Two of the four rotors on a racing quadcopter turn anticlockwise, seen from above, and need a propeller of 127 mm diameter.

It sits on a flat 14 mm seat, round a 4.98 mm stud. Heights from that seat:
- The stud's M5 thread runs from 5.8 to 14.1 mm.
- A lock nut 5.5 mm high, with a 10.8 mm flange, clamps the hub from above and must engage over its full height.

Duty:
- 9.5 N thrust and about 0.11 N m at 25,000 rpm.
- Strikes on gates and grass; it should bend before it shatters.
- It must run true enough not to disturb a gyro on the same frame.

Propellers wear out quickly, but the aircraft itself takes 4,000 of this hand a year.

Toughness in strikes and 4,000 a year point to injection moulding in polycarbonate. The propeller has three blades.

The hub is 14 mm across at the seat and 8 mm high, so the nut ends at 13.5 mm, still on the thread. A moulded bore would not centre well enough, so it is finished to 5.00 mm, 0.02 mm over the stud, with a small chamfer below. Three curved pockets, 5 mm deep, are cored from the underside. They leave walls of about 1.5 mm in place of a thick lump that would sink and pull the hub out of true. The halves of the mould meet on the hub 3.7 mm up, midway between the heights of a blade's two edges. The hub is widest there, at 14.13 mm, and has 1° of draft both ways, toward the seat and toward the top. If it narrowed upward all the way, the lower half, which forms the wall under the blades, would catch on it by up to about 0.03 mm as it draws.

Each blade thins from 4.1 mm near the hub to 1.25 mm at the tip. Its angle falls from 20° at a third of the radius to 14° at the tip, because the tip moves faster through the air. A 1.2 mm fillet joins blade to hub. I estimate 36 MPa there at full speed, a little over half of yield, to be tested by overspeed. The hub's wall covers the foot of the fillet by up to 0.13 mm; the shallow crease that this leaves is to be watched in the same test.

The model, in build123d:

```python
"""Anticlockwise propeller."""

import functools
import math
from build123d import *

UP = (Align.CENTER, Align.CENTER, Align.MIN)
SIDES = (1, -1)
EDGE = 0.3  # lead-in chamfer of the bore
BLADES = 3
BLADE_ROOT_R = 1.2
HUB_D, HUB_H, HUB_BORE, HUB_DRAFT = 14, 8, 5, 1  # the standard bore for an M5 shaft
HUB_PARTING = 3.7  # where the mould's halves meet, midway between the heights of a blade's edges
HUB_POCKET_R, HUB_POCKET_W, HUB_POCKET_ARC, HUB_POCKET_H, HUB_POCKET_CORNER = 4.7, 1.6, 60, 5, 0.5  # cored from below
BLADE = [(4, 5, -4.6, 3.6, 8, 4.4), (9, 4.6, -6.6, 4, 14, 4.1), (14, 4.8, -9, 4.6, 19, 3), (22, 5.8, -11, 5.4, 20, 1.9),
         (31, 6.1, -9.8, 6, 20, 1.55), (41, 6, -8, 6.5, 19, 1.4), (50, 5.4, -6.3, 6.8, 17, 1.3), (58, 4.5, -4.7, 7, 15, 1.25),
         (63.3, 3.6, -3.6, 7.1, 14, 1.25)]
AEROFOIL = [(0.03, 0.6), (0.13, 0.92), (0.31, 1), (0.52, 0.99), (0.72, 0.92), (0.88, 0.72), (0.97, 0.36)]
CAMBER = 0.03


def arc_slot(radius, width, angle):
    with BuildSketch() as slot:
        with BuildLine():
            arc = CenterArc((0, 0), radius, -angle / 2, angle)
        SlotArc(arc, width)
    return slot.sketch


def camber_line(row, along):
    """A point of a blade section's middle line; along runs from 0 at the leading to 1 at the trailing edge."""
    radius, lead, trail, height, angle, _ = row
    chord = lead - trail
    rise = (0.5 - along) * chord * math.tan(math.radians(angle)) + 4 * CAMBER * chord * along * (1 - along)
    return Vector(radius, lead - along * chord, height + rise)


def blade_section(row):
    back, face = ([camber_line(row, along) + Vector(0, 0, way * share * row[5] / 2) for along, share in AEROFOIL] for way in SIDES)
    points = [*back, camber_line(row, 1), *reversed(face), camber_line(row, 0)]
    return Face(Wire([Edge.make_spline(points, periodic=True, parameters=list(range(len(points) + 1)))]))


def hub_pockets():
    """One between each two blades."""
    slot = arc_slot(HUB_POCKET_R, HUB_POCKET_W, HUB_POCKET_ARC)
    with BuildPart() as pockets:
        with BuildSketch():
            with PolarLocations(0, BLADES, 180 / BLADES):
                add(slot)
        extrude(amount=HUB_POCKET_H, taper=HUB_DRAFT)
        fillet(pockets.edges().group_by(Axis.Z)[-1], HUB_POCKET_CORNER)
    return pockets.part


def hub_wall():
    """Widest where the mould's halves meet, so that each draws freely."""
    slope, turn = math.tan(math.radians(HUB_DRAFT)), (0, 0, 180 / BLADES)
    widest, upper = HUB_D / 2 + HUB_PARTING * slope, HUB_H - HUB_PARTING
    with BuildPart() as wall:
        Cone(HUB_D / 2, widest, HUB_PARTING, align=UP, rotation=turn)
        with Locations((0, 0, HUB_PARTING)):
            Cone(widest, widest - upper * slope, upper, align=UP, rotation=turn)
    return wall.part


@functools.cache
def propeller_blank():
    """Anticlockwise, without its bore."""
    pockets, wall = hub_pockets(), hub_wall()
    with BuildPart() as blade:
        loft([blade_section(row) for row in BLADE])
    with BuildPart() as prop:
        Cone(HUB_D / 2, HUB_D / 2 - HUB_H * math.tan(math.radians(HUB_DRAFT)), HUB_H, align=UP, rotation=(0, 0, 180 / BLADES))
        with PolarLocations(0, BLADES):
            add(blade.part)
        fillet(prop.edges(Select.NEW), BLADE_ROOT_R)
        add(wall)  # after the fillets, which run on the plain cone inside it
        add(pockets, mode=Mode.SUBTRACT)
    return prop.part


blank = propeller_blank()
with BuildPart() as prop:
    add(blank)
    with Locations(Rot(X=180)):
        CounterSinkHole(HUB_BORE / 2, HUB_BORE / 2 + EDGE, counter_sink_angle=90)

result = prop.part
```
